Cover over a robot's side wheel, seen by the public; it also houses a ring of lamps. 3,000 a year.
- Datum: on the floor under the robot's centre, x outward through the wheel.
- Base shell behind it: a barrel of radius 250.5 at height 175, curving in to about 237 at height 48, with a 139.2 hole centred at height 126.
- Bracket: an upright steel face at x = 226, with M4 nuts at height 126, 15 to each side of the wheel's centre line.
- Sprung lamp contact: 8.3 across, through the bracket 58.5 above the hole's centre.
- Lamp board 127 across; the light ring over it needs a 134 bore. A 104 cap will hide the middle.
- Trim strips 2 thick, from height 48.5 to 66, end 40.1° to each side of x.
- It must come off without unplugging a lead.

The visible arch and the lamp housing can be one moulding, because both draw outward along the wheel's axis. I use grey ABS with 2 mm walls and leave it unpainted.

The skin follows the barrel 0.1 mm clear of it. It is an arch of 78 mm radius that flares at its feet into a low band, flush with the trim strips. A 1 mm groove crosses each foot.

The tub is 134 mm inside at its floor and widens by 1° for draft. Its outside starts at 138 mm and widens too, which leaves about 0.2 mm at the tightest place in the shell's hole. The floor's back lies on the bracket at x = 226, so two M4 screws clamp plastic straight to steel. Their heads disappear under the cap. A 9.5 mm hole lets the sprung contact reach the lamp board, so the cover lifts off with no lead attached.

CAD program (OpenSCAD, mm):

```openscad
// Wheel arch.

$fn = 96;
FINE = 192;         // facets of the arch and the tub
BARREL_FINE = 480;  // facets of the barrel
eps = 0.01;

BOND = 0.1;
DRAFT = 1;
CLEAR_4 = 4.5;  // clearance hole, ISO 273 medium
BASE_R = 250.5;
BASE_BELLY_Z = 175;
BASE_BARREL = 600;
BASE_BOTTOM = 48;
BASE_TOP = 229;
TRIM_T = 2;
TRIM_TOP = 66;
TRIM_AZ = 50;
TRIM_SEAM_AZ = 56;
RING_Z = 126;
RING_D = 134;
ARCH_R = 78;
ARCH_FLARE = 24;
TUB_FLOOR_X = 228;
LAMP_RING_R = 58.5;
ARCH_SCREWS = [[-15, 0], [15, 0]];
SIDES = [1, -1];
RING_CONTACT_D = 7.5;

// A round that widens by its draft along z.
module peg(d, length, draft = DRAFT) {
    cylinder(h = length, r1 = d / 2, r2 = d / 2 + length * tan(draft), $fn = FINE);
}

// Round holes, reaching the depth to each side of the plane.
module holes(spots, d, depth = 60) {
    for (spot = spots)
        translate(spot) cylinder(h = 2 * depth, d = d, center = true);
}

function barrel_r(z, inset = 0) =
    BASE_R - BASE_BARREL + sqrt(pow(BASE_BARREL - inset, 2) - pow(z - BASE_BELLY_Z, 2));

// Half section of the barrel of the base.
module barrel_section(inset = 0) {
    bottom = BASE_BOTTOM - 15;
    steps = 28;
    wall = [for (i = [0:steps])
        let (z = bottom + (BASE_TOP - bottom) * i / steps)
        [barrel_r(z, inset), z]];
    polygon(concat([[0, bottom]], wall, [[0, BASE_TOP]]));
}

// Turns a half section into a wedge of the base, to the azimuth on each side of +x.
module sector(azimuth) {
    rotate([0, 0, -azimuth])
        rotate_extrude(angle = 2 * azimuth, $fn = BARREL_FINE)
            children();
}

module base_body(inset = 0) {
    sector(90 - TRIM_AZ - 0.1) barrel_section(inset);
}

module trim_skin() {
    sector(90 - TRIM_AZ - 0.1)
        difference() {
            barrel_section(-BOND - TRIM_T);
            barrel_section(-BOND);
        }
}

module wheel_plane(x) {
    translate([x, 0, RING_Z]) rotate([90, 0, 90]) children();
}

// A groove across each foot of an arch.
module trim_seams(depth) {
    y = barrel_r(TRIM_TOP) * cos(TRIM_SEAM_AZ);
    difference() {
        for (s = SIDES)
            translate([0, s * y - 0.5, 0]) cube([300, 1, RING_Z]);
        base_body(depth - BOND - TRIM_T);
    }
}

module arch_outline() {
    translate([0, RING_Z]) circle(ARCH_R, $fn = FINE);
    translate([-ARCH_R, TRIM_TOP - eps])
        square([2 * ARCH_R, RING_Z - TRIM_TOP + eps]);
    translate([-BASE_R, BASE_BOTTOM + 0.5])
        square([2 * BASE_R, TRIM_TOP - BASE_BOTTOM - 0.5]);
    // flared feet
    for (side = [0, 1])
        mirror([side, 0])
            difference() {
                translate([ARCH_R - eps, TRIM_TOP - eps])
                    square(ARCH_FLARE + eps);
                translate([ARCH_R + ARCH_FLARE, TRIM_TOP + ARCH_FLARE])
                    circle(ARCH_FLARE);
            }
}

// The grey arch over a wheel, with the tub for the light ring.
module wheel_arch() {
    difference() {
        union() {
            difference() {
                intersection() {
                    trim_skin();
                    translate([100, 0, 0]) rotate([90, 0, 90])
                        linear_extrude(height = 200) arch_outline();
                }
                trim_seams(0.5);
            }
            intersection() {
                wheel_plane(TUB_FLOOR_X - TRIM_T) peg(RING_D + 2 * TRIM_T, 40);
                base_body(-TRIM_T / 2);
            }
        }
        wheel_plane(TUB_FLOOR_X) {
            peg(RING_D, 40);
            holes(ARCH_SCREWS, CLEAR_4, 5);
            holes([[0, LAMP_RING_R]], RING_CONTACT_D + 2, 5);
        }
    }
}

wheel_arch();
```
